Three of these posts hold a brake's end plate at a fixed distance from its magnet's pole face, and so set the air gap of the armature that slides between them. Taking the pole face as zero, each stands over a seat 4.2 mm wide and 1.8 mm deep at radius 22 mm, an M2.5 screw runs through it, and the armature's notches, 5.7 mm wide, slide along it and push sideways with about 9 N; the end plate pushes with as much. Armature (2.8 ± 0.01 mm) and friction disc (4 ± 0.02 mm) lie between pole face and end plate, where the free gap must be 0.15 mm and stay between 0.10 and 0.20; the magnet's field must not leak through the post, and 18,000 are needed a year.

The length decides everything: 0.15 + 2.8 + 4 = 6.95 mm from shoulder to end. The other two pieces use up 0.03 mm of the 0.05 allowed either way, so this one gets ± 0.02.

Stainless 303 is practically non-magnetic, so the post does not lead flux past the armature, and it turns well from bar. Shoulder, pilot and bore are all round, so turning makes the whole piece.

The body is 5.5 mm across, which gives the armature 0.2 mm of play in its notches. The pilot is 4.16 mm across and only 1.5 mm long. It ends 0.3 mm above the seat's floor, so the floor never holds the shoulder off the pole face. The corner between pilot and shoulder could: turning leaves a radius there, and the seat's edge has no chamfer and only 0.02 mm of play a side. A radius of 0.1 mm would lift the post by 0.04 mm, and the free gap could reach 0.15 + 0.05 + 0.04 = 0.24 mm, over the 0.20 allowed. So the pilot has an undercut next to the shoulder, 0.4 mm wide and 0.15 mm deep. A corner radius of up to 0.1 mm, the most allowed there, ends 0.05 mm below the pilot's surface and can't touch the seat's edge. The wall at the undercut is 0.58 mm. The 2.7 mm bore clears the screw and leaves a wall of 0.73 mm at the pilot. Chamfers of 0.3 mm lead the pilot in and break the far edge.

CAD program (CadQuery, mm):

```python
"""Brake spacer. Its shoulder stands on the pole face at z = 0, its pilot in the brake body."""

import cadquery as cq

LEAD = 0.3  # lead-in chamfer of seats and spigots
SLIP = 0.04  # play of a spigot in its bore
BRAKE_GAP = 0.15  # set by the spacers' length, less the ground armature and the faced disc
ARMATURE_T = 2.8
DISC_T = 4
SPACER_D, SPACER_BORE, SPACER_L = 5.5, 2.7, BRAKE_GAP + ARMATURE_T + DISC_T
SPACER_SEAT_D = 4.2
SPACER_PILOT_L = 1.5
UNDERCUT_W, UNDERCUT_H = 0.4, 0.15  # keeps the corner's radius, 0.1 at most, off the seat's edge


bore, pilot, side = SPACER_BORE / 2, (SPACER_SEAT_D - SLIP) / 2, SPACER_D / 2
spacer = (
    cq.Workplane("XZ")
    .polyline([
        (bore, -SPACER_PILOT_L), (pilot - LEAD, -SPACER_PILOT_L), (pilot, LEAD - SPACER_PILOT_L),
        (pilot, -UNDERCUT_W), (pilot - UNDERCUT_H, -UNDERCUT_W), (pilot - UNDERCUT_H, 0),
        (side, 0), (side, SPACER_L - LEAD), (side - LEAD, SPACER_L), (bore, SPACER_L),
    ])
    .close()
    .revolve(360, (0, 0, 0), (0, 1, 0))
)

result = spacer
```
